A coil spring presses a robot's hinged motor cradle toward the floor, and its lower end needs a seat on that cradle. Take the centre of the spring's foot as datum. The spring is 17 mm outside and 15 mm inside, stands upright, and pushes down with up to 5.1 N; as the cradle drops, the seat tilts 10° against it. The cradle offers an upright steel web, 2 mm thick, whose rear face lies 24 mm ahead of the datum. It reaches from 5 mm below to 11 mm above, with two 3.4 mm holes 4 mm above the datum and 9 mm to each side. Nothing may hang more than 10 mm below the datum, for the sake of door sills. The workshop needs 20 a year and can't pay for a mould.

The spring stands 24 mm off the web, so this is a short cantilever: 5.1 N x 24 mm = 122 N mm. A block 28 mm wide and 16 mm high bears on the web's full height. With the screws 9 mm above its lower edge, they share 122/9 = 14 N, which thread-forming screws in nylon hold easily. Their 2.3 mm pilots run through the block's 13 mm depth.

PA12 powder printing suits 20 a year, since it needs no mould, and no support under the shelf. That shelf is 5 mm thick and ends level with the web's lower edge.

A hollow spigot, 14 mm across and 9 mm tall, keeps the spring in place. Above its first 3 mm it tapers to 11 mm, so the coils don't rub when the seat tilts.

The part in build123d (millimetres):

```python
"""Spring seat. Is screwed to the back of the cradle's web. The origin lies under the spring, on its seat."""

from build123d import *

PILOT_2_9 = 2.3
CRADLE_T = 2
WEB_Y = 32
WEB_MIDDLE = (26, 42)
SPRING_Y = 58
SPRING_Z = 31
SPRING_D = 17
SPRING_GUIDE_D, SPRING_GUIDE_L = 14, 9
SEAT_BLOCK, SEAT_BOLTS = (28, 13), [(x, 35) for x in (-9, 9)]  # the spring's seat on the web: width, depth; x, z
UP = (Align.CENTER, Align.CENTER, Align.MIN)


def spring_guide():
    """Half section of a hollow spigot that stands inside the spring's end."""
    r = SPRING_GUIDE_D / 2
    with BuildSketch(Plane.XZ) as guide:
        Polygon((r - 3.5, 0), (r, 0), (r, 3), (r - 1.5, SPRING_GUIDE_L), (r - 3.5, SPRING_GUIDE_L), align=None)
    return guide.sketch


face, (low, high) = WEB_Y + CRADLE_T - SPRING_Y, (z - SPRING_Z for z in WEB_MIDDLE)
with BuildPart() as seat:
    with BuildSketch(Plane.XY.offset(low)):
        Circle(SPRING_D / 2 + 1.5)
        Rectangle(SPRING_D + 2, -face, align=(Align.CENTER, Align.MAX))
    extrude(amount=-low)
    with Locations((0, face, low)):
        Box(*SEAT_BLOCK, high - low, align=(Align.CENTER, Align.MIN, Align.MIN))
    chamfer(seat.edges().filter_by(Axis.X).group_by(Axis.Z)[-1], 1)
    revolve(spring_guide(), Axis.Z)
    with Locations(*[Pos(x, face, z - SPRING_Z) * Rot(-90, 0, 0) for x, z in SEAT_BOLTS]):
        Cylinder(PILOT_2_9 / 2, SEAT_BLOCK[1], align=UP, mode=Mode.SUBTRACT)

result = seat.part
```
